- First gear of a micro servo's train, on the motor's shaft.
- Datum: motor axis, top of the motor's boss at z = 0.
- Shaft: Ø0.7, knurled to 0.75 over its crests from z = 0.15 to its end at 1.25. The knurl must bite into the bore.
- It drives a 34-tooth wheel: module 0.15, 20°, profile shift -0.6, axis 3.3 mm away, teeth from z = 0.45 to 0.95.
- On assembly, motor and pinion pass together through a Ø2.5 hole.
- Torque 1.4 mN m at stall; up to 65,000 rpm; greased.
- 10,000 a year.

The centre distance fixes the teeth: 2 × 3.3 / 0.15 - 34 = 10. With so few, the wall between tooth root and bore is the worry. A profile shift of +0.6, matching the wheel's -0.6, lifts the root circle to 1.3 mm and leaves 0.30 of steel round the 0.7 bore; unshifted it would be 0.21. The tips come to 1.94, so the pinion passes the 2.5 hole.

It is 1.1 long, the length of the knurl, although the wheel is only 0.5 wide. The extra length is grip, and it leaves 0.3 of tooth beyond each side of the wheel.

The piece is moulded from 42CrMo4 powder, sintered and drilled. It stays unhardened so that the shaft's knurl can cut into it. The teeth can bear that, as they carry only 1.4 / 0.75 = 1.9 N. A 0.1 chamfer at the lower end starts it on the shaft.

CAD program (FreeCAD, mm):

```python
"""Motor pinion. Origin: on the axis, in its lower end, 0.15 above the top of the motor's boss."""

import math
import FreeCAD as App
import Part
from FreeCAD import Vector

BREAK = 0.1
MODULE = 0.15                                 # backlash 0.02
PINION = 10
PRESSURE_ANGLE = 20
PINION_ADDENDUM = 0.85
PINION_DEDENDUM = 1.25
PINION_SHIFT = 0.60
PINION_THINNING = 0.07
PINION_ROOT_ARC = 0.15
MOTOR_PINION_H = 1.1
MOTOR_SHAFT_D = 0.7


def polar(radius, angle):
    return Vector(radius * math.cos(angle), radius * math.sin(angle), 0)


def involute_teeth(module, pressure_angle, count, shift, addendum, dedendum, thinning, root_arc, first):
    """Spur teeth with round roots; first is the angle of one tooth."""
    angle = math.radians(pressure_angle)
    pitch_r = module * count / 2
    base_r = pitch_r * math.cos(angle)
    tip_r, root_r = pitch_r + module * (addendum + shift), pitch_r - module * (dedendum - shift)
    foot_r = root_r + root_arc * module
    start_r = max(base_r, foot_r)
    thickness = module * (math.pi / 2 + 2 * shift * math.tan(angle) - thinning)

    def half(r):
        roll = math.acos(base_r / r)
        return thickness / (2 * pitch_r) + math.tan(angle) - angle - math.tan(roll) + roll

    edges = []
    for k in range(count):
        at, pitch = first + 2 * math.pi * k / count, 2 * math.pi / count
        rising = [polar(r, at - half(r)) for r in (start_r, (start_r + tip_r) / 2, tip_r)]
        falling = [polar(r, at + half(r)) for r in (tip_r, (start_r + tip_r) / 2, start_r)]
        root = [polar(foot_r, at + half(start_r)), polar(root_r, at + pitch / 2), polar(foot_r, at + pitch - half(start_r))]
        if start_r > foot_r:
            edges.append(Part.LineSegment(polar(foot_r, at - half(start_r)), rising[0]).toShape())
        edges.append(Part.Arc(*rising).toShape())
        edges.append(Part.Arc(rising[-1], polar(tip_r, at), falling[0]).toShape())
        edges.append(Part.Arc(*falling).toShape())
        if start_r > foot_r:
            edges.append(Part.LineSegment(falling[-1], root[0]).toShape())
        edges.append(Part.Arc(*root).toShape())
    return Part.Face(Part.Wire(edges))


def pinion_teeth():
    """A tooth points along +x."""
    return involute_teeth(MODULE, PRESSURE_ANGLE, PINION, PINION_SHIFT, PINION_ADDENDUM, PINION_DEDENDUM,
                          PINION_THINNING, PINION_ROOT_ARC, 0)


def mouth(diameter, lead_in):
    """The lead-in of a bore that runs up from here."""
    return Part.makeCone(diameter / 2 + lead_in, diameter / 2, lead_in)


bored = True

teeth = pinion_teeth()
part = teeth.extrude(Vector(0, 0, MOTOR_PINION_H))
if bored:
    part = part.cut(Part.makeCylinder(MOTOR_SHAFT_D / 2, MOTOR_PINION_H))
    part = part.cut(mouth(MOTOR_SHAFT_D, BREAK))

result = part
Part.show(result)
```
